Soldered to one face of a 49 x 36 mm varistor disc, this part feeds it with lightning current and brings an ageing disc's heat to a fusible joint, which melts at 199 °C to take the disc off the mains. The joint's solder is 9 mm long, 7 mm wide and 0.2 mm thick, centred 2.15 mm along and 7 mm across from the disc's centre; between part and joint lie a 0.15 mm adhesive sheet and a 0.9 mm plastic partition, both with an 11.1 x 9.1 mm opening there, and the solder's far side is level with the partition's. The disc's other face, 3.7 mm away, is at earth potential, resin cast round the disc must not reach the joint, and each of the 240,000 parts a year must carry 8.3 kA (10/350 µs, 17,400 A²s) and bear about 180 °C after it.

Current and heat take the same path here, from a wide disc to a small joint behind a wall. Copper conducts both well. The part is stamped from 0.46 mm sheet in a progressive die and tinned for its two solder joints.

The plate is 45 x 32 mm. It gathers heat from most of the disc and leaves a 2 mm bare rim, so the path round the edge to the earth side is at least 2 + 3.7 = 5.7 mm. Around the opening at least 4.4 mm of flat plate remains for the adhesive sheet to seal out the resin. Four 3 mm holes let flux gas escape from the wide solder layer.

An embossed boss reaches through the partition, so no second piece is needed. Its height is 0.15 + 0.9 - 0.2 = 0.85 mm, and its top matches the 9 x 7 mm solder. The 45° flanks keep 0.33 mm of metal; at 60° only 0.23 mm would remain. Round the boss that makes about 10 mm², which the impulse warms by some 1 K.

CAD program (OpenSCAD, mm):

```openscad
// Line electrode.

$fn = 96;

FLOOR = -2;
PARTITION = 0.9;
CARRIER_FRONT = -54.3;
DISC_Y = (FLOOR + CARRIER_FRONT) / 2;
PLATE = [45, 32];
PLATE_R = 5;
PLATE_T = 0.46;
VENT_D = 3;
SHEET_T = 0.15;
JOINT_Y = -26;
JOINT_Z = -7;
JOINT = [9, 7];
JOINT_R = 1;
SOLDER_T = 0.2;
PLATE_Y = DISC_Y - JOINT_Y;
VENTS = [for (y = [-15, 15], z = [-8, 8]) [PLATE_Y + y, z]];
BOSS_H = SHEET_T + PARTITION - SOLDER_T;
EPS = 0.01;

// Stands a (y, z) profile at x, extruded to the right
module at_x(x) {
    translate([x, 0, 0])
        rotate([90, 0, 90])
            children();
}

// The plate on a disc's silver, with vents for the flux; y = 0 runs through the joint's centre, and the disc's centre is at y = PLATE_Y, z = 0.
module electrode_plate() {
    difference() {
        translate([PLATE_Y, 0])
            offset(r = PLATE_R)
                square(PLATE - 2 * [PLATE_R, PLATE_R], center = true);
        for (vent = VENTS)
            translate(vent)
                circle(d = VENT_D);
    }
}

// 45 degree boss, its flanks carried on by EPS below the base
module boss() {
    hull()
        for (y = [-1, 1], z = [-1, 1])
            translate([y * (JOINT[0] / 2 - JOINT_R),
                       JOINT_Z + z * (JOINT[1] / 2 - JOINT_R),
                       -EPS])
                cylinder(h = BOSS_H + EPS, r1 = JOINT_R + BOSS_H + EPS, r2 = JOINT_R);
}

difference() {
    union() {
        at_x(-PLATE_T)
            linear_extrude(PLATE_T)
                electrode_plate();
        // Embossed boss that takes the disc's heat to the fusible joint
        at_x(0)
            boss();
    }
    at_x(-PLATE_T)
        boss();
}
```
